Job: slide the lowest rubber ring out from under a stack, carry it 82 mm, and hold up the rest of the stack meanwhile. One piece is needed; it runs dry.

Datum: its rear face at the moment it touches the ring, and the track's floor.

- Ring 24 mm across and 3 mm thick, its near edge 117 mm ahead.
- Track 25.4 mm wide. From 103 mm ahead, the store's block roofs it 4 mm above the floor.
- Drive: a T-shaped brass nut on a rod 5 mm above the floor. Its neck is 9 mm across; its head is 14 mm wide, 8 mm high and 8 mm long, starting 6.2 mm ahead of the datum. It must float 0.75 mm sideways and 0.5 mm upward, and the pusher must lift off it.
- Thrust up to 68 N if a ring jams.

After 82 mm of travel the store's block is only 21 mm ahead of the rear face. Whatever is taller than the gate must end before that, so the boss is 19 mm long and the rest is a flat tongue.

The tongue is 2.5 mm thick, thinner than a ring, so it slips under the next one and lets the stack sink only 0.5 mm. Its nose is hollowed to a 12.2 mm radius to centre the ring, with a 0.8 mm bevel on top. As a pinned strut 98 mm long it buckles at 94 N, above the 68 N stall.

A T-slot, open below, lets the pusher drop over the brass nut. It is 9.5 mm high under an 11 mm boss. A 4 mm blend joins boss and tongue.

I mill it from acetal, which slides dry: sole, outline and slot first, then boss and tongue with the piece taped down on its finished sole.

The model, in CadQuery:

```python
"""Pusher."""

import cadquery as cq

EDGE = 0.5
GASKET_D = 24
MAGAZINE_X = 200
CHANNEL_H = 25
STEP_H = 6
GATE = 4
BED = CHANNEL_H - GATE
BRACKET_AXIS = 20
ROD_Z = STEP_H + BRACKET_AXIS
PUSHER_X, PUSHER_W, TONGUE_T = 71, 25, 2.5
BOSS_L, BOSS_H, BOSS_BLEND = 19, 11, 4
NOSE_R, NOSE_DEPTH, NOSE_LEAD = 12.2, 6, 0.8  # the hollow nose centres the gasket, and its bevel slips under the next
REACH = MAGAZINE_X - GASKET_D / 2 - PUSHER_X
TEE_D = 14
TEE_L = 8
TEE_NECK_D = 9
TEE_FLATS = 8
SLOT_WALL = 6
SLOT_R = 2
END_FLOAT, SIDE_FLOAT, TOP_FLOAT = 0.2, 0.75, 0.5  # and the T-nut is 1 above the bed
SLOT_W, SLOT_H = TEE_NECK_D + 2 * SIDE_FLOAT, ROD_Z - BED + TEE_FLATS / 2 + TOP_FLOAT
POCKET_L, POCKET_W = TEE_L + END_FLOAT, TEE_D + 2 * (SIDE_FLOAT + SLOT_R)

FROM_BACK = (False, True, False)

nose = cq.Workplane("XY").moveTo(REACH + NOSE_R, 0).circle(NOSE_R).extrude(TONGUE_T)
pusher = (
    cq.Workplane("XY")
    .box(REACH + NOSE_DEPTH, PUSHER_W, TONGUE_T, centered=FROM_BACK)
    .cut(nose)
    .faces(">Z")
    .edges()
    .filter(lambda edge: edge.Center().x > REACH - EDGE)
    .chamfer(NOSE_LEAD)
)

boss = cq.Workplane("XY").box(BOSS_L, PUSHER_W, BOSS_H, centered=FROM_BACK)
pusher = (
    pusher.union(boss)
    .edges(cq.selectors.NearestToPointSelector((BOSS_L, 0, TONGUE_T)))
    .fillet(BOSS_BLEND)
)

# T-slot, open below, with a lead-in: the pusher drops over the T-nut
pocket = (
    cq.Workplane("XY")
    .box(POCKET_L, POCKET_W, SLOT_H, centered=FROM_BACK)
    .edges("|Z")
    .fillet(SLOT_R)
    .translate((SLOT_WALL, 0, 0))
)
slot = cq.Workplane("XY").box(SLOT_WALL, SLOT_W, SLOT_H, centered=FROM_BACK).union(pocket)
pusher = (
    pusher.cut(slot)
    .faces("<Z")
    .edges()
    .filter(lambda edge: EDGE < edge.Center().x < BOSS_L)
    .chamfer(EDGE)
)

result = pusher
```
